Design the fixed ring gear of a 5:1 planetary gearbox; it is also the housing's middle. Datum: its rear face. Its front face is at 45 mm, and the outside matches 80 mm neighbours.

- Three planets, 27 teeth, module 0.8, 20°, run on an 18 mm radius around an 18-tooth sun, from 12.6 to 32.6 mm, with 0.2 mm of end play.
- Rear: a ring with a 64.98 mm spigot, 4.3 long. Holes for six M3 screws on a 72 mm circle from 0°; dowel holes, 4.03 mm, at -22.5° and 157.5°.
- A 65 mm bearing, from 5 to 12 mm, must float endwise.
- Front: a cap with a 60.98 mm spigot, 5 long. Holes for eight M4 screws on a 70 mm circle from 22.5°; dowel holes, 4.03 mm, at 0° and 180°.

The teeth take 72 N m, reversing, and 180 in an emergency stop; the front joint takes 90 and 225. Make 2,000 a year.

Sun plus two planets gives 18 + 2 × 27 = 72 teeth. Each mesh carries 72 / (3 × 0.0288) = 833 N, which steel at 32 HRC bears. The piece is therefore turned from 42CrMo4 tube that is already quenched and tempered, then broached. No quench follows, so the teeth keep the broach's form.

The broach must pass straight through. The roots lie at 59.6 mm, inside both registers: 61 mm for the cap, and 65 mm for the rear spigot and the floating bearing. Both are ground from the teeth, so everything runs on one axis.

The teeth are 20.4 mm long. Their tips stop at 56.4 mm, which keeps them off the planets' root fillets, and the rear ends are chamfered because the planets slide in from there. Outside the roots 10.2 mm of wall remains. The screw threads are 8 mm deep, and the dowels sit 6 mm deep.

The model, in CadQuery:

```python
"""Ring gear barrel."""

import math
import cadquery as cq

FRAME = 80  # the diameter of the round body
EDGE = 0.5  # chamfer of the outer edges
LEAD = 0.3  # lead-in of small seats and holes
PITCH = {3: 0.5, 4: 0.7, 5: 0.8, 6: 1.0}
RUN_OUT = 2.5  # pitches of tap hole below a blind thread
POINT = 140  # angle of the drills' points
REAM_STOCK, REAM_ROOM = 0.2, 1  # a reamed hole is drilled so much smaller and deeper
MODULE, PRESSURE_ANGLE = 0.8, 20
SUN_TEETH = 18
PLANET_TEETH = 27
RING_TEETH = SUN_TEETH + 2 * PLANET_TEETH
RING_THINNING = 0.02
DEDENDUM = 1.25 * MODULE
PLANET_W = 20
RING_W = 20.4
TOOTH_LEAD = 0.5
RING_BORE = MODULE * (RING_TEETH - 1.5)  # short tips, which stay off the planets' root fillets
CARRIER_BEARING = (50, 65, 7, 24, 3.97, 0.3)  # 6810-2Z C3, behind the planets: its outer ring floats in the steel barrel
WASHER = (8, 16, 0.5)  # on each side of a planet
DIAGONAL = 45  # the front cap's mounting holes lie on the diagonals
BARREL_X, BARREL_L = 44, 45
FRONT_REGISTER_D, REAR_REGISTER_D = 61, CARRIER_BEARING[1]  # the rear one is the carrier bearing's seat too
SCREW = 4
FRONT_SCREWS, FRONT_PCD = 8, 70  # this joint holds the output's reversing torque by friction
FRONT_SCREW_ANGLE = DIAGONAL - 180 / FRONT_SCREWS  # one on each side of a mounting hole
REAR_SCREW, REAR_SCREWS, REAR_PCD = 3, 6, 72  # this joint bears only the motor's weight and torque
BARREL_THREAD_L, BARREL_CORNER_R = 8, 0.5
DOWEL_D = 4
DOWEL_IN = 6
FRONT_DOWEL_ANGLE, REAR_DOWEL_ANGLE = 0, -22.5  # between the screws
MAIN_BEARING_X = 87.5
FLANGE_T = 6
SHOULDER_L = 4.3
PLANET_PLAY = 0.2  # end play between the washers
WINDOW = PLANET_W + 2 * WASHER[2] + PLANET_PLAY
CARRIER_X = MAIN_BEARING_X - SHOULDER_L - FLANGE_T  # the planet carrier's face, in front of the planets
PLANET_X = CARRIER_X - (WINDOW + PLANET_W) / 2
RING_Z = PLANET_X - BARREL_X  # where the barrel's teeth begin


def rims(piece, *places):
    """The circular edges about the axis at these (diameter, height)."""
    return piece.newObject([e for e in piece.edges("%CIRCLE").vals() for d, z in places
                            if abs(e.radius() - d / 2) < 1e-4 and (e.Center() - cq.Vector(0, 0, z)).Length < 1e-4])


def point_length(d):
    return d / 2 / math.tan(math.radians(POINT / 2))


def stepped_hole(d, depth, drill_d, drill_depth):
    """A hole below the origin with a chamfered mouth, and the deeper drilled hole in its floor."""
    return (
        cq.Workplane("XZ")
        .polyline([
            (0, 0),
            (d / 2 + LEAD, 0),
            (d / 2, -LEAD),
            (d / 2, -depth),
            (drill_d / 2, -depth),
            (drill_d / 2, -drill_depth),
            (0, -drill_depth - point_length(drill_d)),
        ])
        .close()
        .revolve(360, (0, 0, 0), (0, 1, 0))
    )


def tapped_hole(d, depth):
    return stepped_hole(d, depth, d - PITCH[d], depth + RUN_OUT * PITCH[d])


def dowel_hole(d, depth):
    return stepped_hole(d, depth, round(d) - REAM_STOCK, depth + REAM_ROOM)


def front_holes(hole, count, angle):
    """Holes that go in from the face toward the output."""
    return (
        cq.Workplane("XY", origin=(0, 0, BARREL_L))
        .polarArray(FRONT_PCD / 2, angle, 360, count)
        .eachpoint(lambda loc: hole.val().moved(loc), True)
    )


def rear_holes(hole, count, angle):
    """Holes that go in from the face toward the motor."""
    upward = hole.rotate((0, 0, 0), (1, 0, 0), 180)
    return (
        cq.Workplane("XY")
        .polarArray(REAR_PCD / 2, angle, 360, count)
        .eachpoint(lambda loc: upward.val().moved(loc), True)
    )


def polar(r, angle):
    return r * math.cos(math.radians(angle)), r * math.sin(math.radians(angle))


def half_tooth(teeth, r, thinning):
    """Half the angle that an involute tooth takes at the radius r."""
    alpha = math.radians(PRESSURE_ANGLE)
    at_r = math.acos(min(MODULE * teeth / 2 * math.cos(alpha) / r, 1))
    return math.degrees((math.pi / 2 - thinning / MODULE) / teeth + math.tan(alpha) - alpha - math.tan(at_r) + at_r)


def gear_outline(teeth, inner, flank_from, flank_to, outer, thinning):
    """Involute teeth, one of them on +x. The flanks run between two radii; arcs close them at the inner and the outer radius."""
    radii = [flank_from + (flank_to - flank_from) * (k / 4) ** 1.5 for k in range(5)]
    flank = [(r, half_tooth(teeth, r, thinning)) for r in radii]
    step = 360 / teeth
    outline = cq.Workplane("XY")
    for middle in (k * step for k in range(teeth)):
        rising = [polar(r, middle - half) for r, half in flank]
        falling = [polar(r, middle + half) for r, half in reversed(flank)]
        outline = (
            outline.spline(rising)
            .threePointArc(polar(outer, middle), falling[0])
            .spline(falling)
            .threePointArc(polar(inner, middle + step / 2), polar(flank_from, middle + step - flank[0][1]))
        )
    return outline.close()


def ring_outline():
    """The opening in the ring gear, with round roots."""
    pitch_r = MODULE * RING_TEETH / 2
    return gear_outline(RING_TEETH, RING_BORE / 2, RING_BORE / 2, pitch_r + 1.05 * MODULE, pitch_r + DEDENDUM, -RING_THINNING)


teeth_end = RING_Z + RING_W
barrel = (
    cq.Workplane("XY")
    .circle(FRAME / 2)
    .circle(RING_BORE / 2)
    .extrude(BARREL_L)
    .cut(cq.Workplane("XY").circle(REAR_REGISTER_D / 2).extrude(RING_Z))
    .cut(cq.Workplane("XY", origin=(0, 0, teeth_end)).circle(FRONT_REGISTER_D / 2).extrude(BARREL_L - teeth_end))
)
barrel = rims(barrel, (REAR_REGISTER_D, RING_Z), (FRONT_REGISTER_D, teeth_end)).fillet(BARREL_CORNER_R)
barrel = rims(barrel, (FRAME, 0), (FRAME, BARREL_L), (REAR_REGISTER_D, 0), (FRONT_REGISTER_D, BARREL_L)).chamfer(EDGE)
barrel = rims(barrel, (RING_BORE, RING_Z)).chamfer(TOOTH_LEAD)
barrel = (
    barrel
    .cut(front_holes(tapped_hole(SCREW, BARREL_THREAD_L), FRONT_SCREWS, FRONT_SCREW_ANGLE))
    .cut(front_holes(dowel_hole(DOWEL_D, DOWEL_IN), 2, FRONT_DOWEL_ANGLE))
    .cut(rear_holes(tapped_hole(REAR_SCREW, BARREL_THREAD_L), REAR_SCREWS, 0))
    .cut(rear_holes(dowel_hole(DOWEL_D, DOWEL_IN), 2, REAR_DOWEL_ANGLE))
    .cut(ring_outline().extrude(BARREL_L))
)

result = barrel
```
